Inside a hollow shaft that turns at 3,055 rpm, two angular-contact bearings of 17 × 35 × 10 mm stand back to back. This part holds their outer rings 26 mm apart. The shaft's bore is 34.99 mm, and the rings' facing sides reach from 29.2 to 35 mm in diameter. A second spacer, for the inner rings, runs through this one and has a collar of 29 mm diameter. At rated torque a bevel gear pushes about 240 N through the first outer ring, this part and the second ring into a shoulder. The space is filled with soft grease. The yearly number is 1,500.

The two faces must be parallel and 26 mm apart, since the bearings' preload is measured from them. The part is turned from C45 tube and its ends are ground.

The outside is 34.8 mm. That leaves about 0.2 mm on the diameter in the 34.99 mm bore, so the spacer slides in between two rings that are pressed. The bore is 30 mm: 0.5 mm clear of the inner spacer's collar all round, yet close enough for that collar to keep the inner spacer roughly central until its shaft is pushed through.

This leaves a 2.4 mm wall. Inside the 0.5 mm chamfers each end bears on about 140 mm², so 240 N is only 1.7 MPa and hardening would add nothing.

The part in CadQuery (millimetres):

```python
"""Roll pinion outer spacer."""

import cadquery as cq

LEAD = 0.5  # lead-in chamfer
B7003 = (17, 35, 10)
INNER_BEARINGS = (33, 69)

ROLL_SEAT_END = INNER_BEARINGS[0] + B7003[2]
ROLL_SPAN = INNER_BEARINGS[1] - ROLL_SEAT_END

result = (
    cq.Workplane("XY")
    .circle(34.8 / 2)
    .circle(30 / 2)
    .extrude(ROLL_SPAN)
    .faces("|Z")
    .edges()
    .chamfer(LEAD)
)
```
